At each end of a robot's heavy link, a pivot pin is pushed through from the outside. This part supports the pin's inner end and holds the bearing's inner ring against the pin's shoulder. Measure from the link's inner face, inward to the joint.

- Link cheek: 0 to 28 mm, bored 60 mm.
- Pin: 50.03 mm in diameter; its end lies 13 mm in and has an M16 thread on its axis.
- Bearing inner ring: face at 45 mm, flat from 52 to 63 mm across. The lug round it is open to 72 mm.
- Radial load from pin to cheek: up to 53 kN. Clamping on the ring: about 100 kN.
- It must come out for service without disturbing the bearing.
- 600 a year, two per machine.

The pin can't reach the cheek's 60 mm bore itself, because it has to pass the bearing's 50 mm ring. A turned cup of C45 fills the difference. It is 45 mm long and 59.96 mm outside, so it slides into the cheek by hand, and its 50.07 mm bore slips over the pin.

The open end presses on the inner ring. After the chamfers about 515 mm² bears there, so 100 kN gives about 195 MPa, which C45 takes without yielding.

The closed end is 11 mm thick, with a 17.5 mm hole for an M16 screw into the pin. The pin ends at 13 mm, so 2 mm stay free behind the floor, and the screw's pull goes to the ring instead of bottoming on the pin. In the cheek, 53 kN over 28 × 60 mm is about 32 MPa.

With only the plain hole, the cup would give nothing to pull on for service, as its closed end lies flush with the cheek. So the floor has two M6 threads right through, opposite each other on a 37 mm circle, clear of the M16 screw's 24 mm head. With the M16 screw out and the pin still fast in the link, two long M6 screws then press on the pin's end and push the cup off, and the bearing stays where it is.

The model, in CadQuery:

```python
"""Link sleeve."""

import cadquery as cq

SLIP = 0.04
PRESS = 0.03
LINK_BEARING_WIDTH = 40
LINK_PIN_SHOULDER_D = 60
LINK_PIN_SHOULDER = 43
LINK_PIN_JOURNAL_D = 50
LINK_INNER = 160
LINK_EAR = 288

SLEEVE_LENGTH = LINK_EAR - LINK_PIN_SHOULDER - LINK_BEARING_WIDTH - LINK_INNER
FLOOR = 11

JACKING_THREADS = [(-18.5, 0), (18.5, 0)]  # screws in them press on the pin's end and push the sleeve off

result = (
    cq.Workplane("XY")
    .circle((LINK_PIN_SHOULDER_D - SLIP) / 2)
    .extrude(SLEEVE_LENGTH)
    .edges("%CIRCLE")
    .chamfer(1)
    # bore for the pin's journal
    .faces(">Z")
    .workplane()
    .hole(LINK_PIN_JOURNAL_D + PRESS + SLIP, SLEEVE_LENGTH - FLOOR)
    .faces(">Z")
    .edges(cq.selectors.RadiusNthSelector(0))
    .chamfer(0.5)
    # holes through the floor
    .faces("<Z")
    .workplane()
    .hole(17.5)
    .pushPoints(JACKING_THREADS)
    .hole(6)
)
```
